Wheel centre of a pool robot that rolls without drive. Heights count along the axle from the middle of the tread, outward positive.

- Runs on a fixed acetal journal, 13.2 mm across at -22.5 mm and 12.6 mm at +11 mm. A shoulder stands at -22.5 mm and a cap closes the outer end at +11.5 mm. It needs a little end play and no lubrication.
- A soft tyre fits over a radius of 44.8 mm. It has five spokes, 13.4 mm wide, on the outer side. Behind each spoke a barbed plug of 8.2 mm, on a radius of 32 mm, snaps through a wall whose outer face is at -1 mm. The barbs catch 2.3 mm behind that face.
- The cap is 37.6 mm across and needs a surround.
- Load: 70 N on one wheel, at worst.
- Works in chlorinated water; 200,000 a year.

ABS is stiff enough here, hardly gains weight in water and moulds cheaply at 200,000 a year.

The mould parts at the disc, which is 2.2 mm thick so that the tyre's barbs close behind it with 0.1 mm to spare. Five 8 mm holes grip the 8.2 mm plugs, each with a stiffening ring behind.

On the outer side, five thin-walled pockets fill the spaces between the tyre's spokes and leave about 0.45 mm beside each one. On the inner side, five ribs run from the hub to the outer band and carry the 70 N past the thin disc.

The bore tapers from 13.6 to 12.9 mm. It follows the journal with nearly 0.2 mm of radial play, and the taper lets the core pin draw. The hub ends 0.3 mm short of the shoulder and of the cap, 0.6 mm of end play in all. A raised ring surrounds the cap.

CAD program (CadQuery, mm):

```python
"""Rim."""

import math
import cadquery as cq

TRACK = 270
WHEEL_X = TRACK / 2
SPOKES = 5
PLUG_R = 32
PLUG_D = 8
AXLE_END = 9.5
BUSH_END = AXLE_END + 2
CHEEK_X = 108.5  # from the robot's middle to the side of its body behind the hub


def polar(radius, angle):
    return radius * math.cos(math.radians(angle)), radius * math.sin(math.radians(angle))


def turned(*profile):
    """Feature: corners (r, z) revolved about Z."""
    return cq.Workplane("XZ").polyline(profile).close().revolve(360, (0, 0, 0), (0, 1, 0))


HUB_FOOT, DISC_Z, WHEEL_FACE, RIM_R = CHEEK_X + 4.3 - WHEEL_X, -1, 14.5, 44.8
SPOKE_W = 13.4
PLUGS = [polar(PLUG_R, k * 360 / SPOKES) for k in range(SPOKES)]

side = SPOKE_W / 2 + 0.2
half = math.radians(180 / SPOKES)


def wedge(grow):
    """The corners of the wedge between two spokes, its flanks `grow` further out."""
    apex = (side - grow) / math.sin(half)
    far_x, far_y = -apex - 60 * math.cos(half), 60 * math.sin(half)
    return [(-apex, 0), (far_x, -far_y), (far_x, far_y)]


def drafted_wedge(foot, top):
    """Feature: the wedge lofted from the disc to the wheel's face, with its growth at each."""
    return (
        cq.Workplane("XY", origin=(0, 0, DISC_Z))
        .polyline(wedge(foot)).close()
        .workplane(offset=WHEEL_FACE - DISC_Z)
        .polyline(wedge(top)).close()
        .loft(ruled=True)
    )


pocket = (
    drafted_wedge(-2.4, -1.7)
    .intersect(turned((21.9, DISC_Z), (RIM_R - 2.6, DISC_Z), (RIM_R - 1.9, WHEEL_FACE), (21.4, WHEEL_FACE)))
    .edges().filter(lambda e: e.BoundingBox().zlen > 10).fillet(3.6)
    .faces("<Z").edges().fillet(1.2)
)
# one of the pockets between the tyre's spokes
cup = (
    drafted_wedge(0, -0.25)
    .intersect(turned((19.5, DISC_Z), (RIM_R, DISC_Z), (RIM_R - 0.25, WHEEL_FACE), (19.8, WHEEL_FACE)))
    .cut(pocket)
)

rib_draft = (
    cq.Workplane("XY", origin=(-25, 0, DISC_Z - 15))
    .rect(50, 1.4)
    .workplane(offset=15)
    .rect(50 + 2 * 0.18, 1.4 + 2 * 0.18)
    .loft(ruled=True)
)
rib = (
    cq.Workplane("XZ")
    .polyline([(-9, DISC_Z - 1), (-RIM_R + 1, DISC_Z - 1), (-RIM_R + 1, DISC_Z - 4), (-9, DISC_Z - 14)])
    .close()
    .extrude(2, both=True)
    .intersect(rib_draft)
)

# a ring round each of the tyre's plugs
ring = turned((5.1, DISC_Z - 4.7), (6.3, DISC_Z - 4.7), (6.4, DISC_Z - 2.2), (5, DISC_Z - 2.2))

rim = turned(
    (6.8, HUB_FOOT), (9.6, HUB_FOOT), (9.9, DISC_Z - 2.2), (RIM_R - 2.2, DISC_Z - 2.2), (RIM_R - 2, -16.5), (RIM_R - 0.2, -16.5),
    (RIM_R, DISC_Z), (21.4, DISC_Z), (21.1, WHEEL_FACE + 0.6), (19.4, WHEEL_FACE + 0.6), (19.1, DISC_Z), (9.2, DISC_Z),
    (9, BUSH_END - 0.3), (6.45, BUSH_END - 0.3),
)
for k in range(SPOKES):
    rim = rim.union(cup.rotate((0, 0, 0), (0, 0, 1), k * 360 / SPOKES))
for k in range(SPOKES):
    rim = rim.union(rib.rotate((0, 0, 0), (0, 0, 1), k * 360 / SPOKES))
for x, y in PLUGS:
    rim = rim.union(ring.translate((x, y, 0)))

plug_holes = (
    cq.Workplane("XY", origin=(0, 0, DISC_Z - 2.2))
    .pushPoints(PLUGS)
    .circle(PLUG_D / 2)
    .extrude(2.2)
)
rim = rim.cut(plug_holes)

result = rim
```
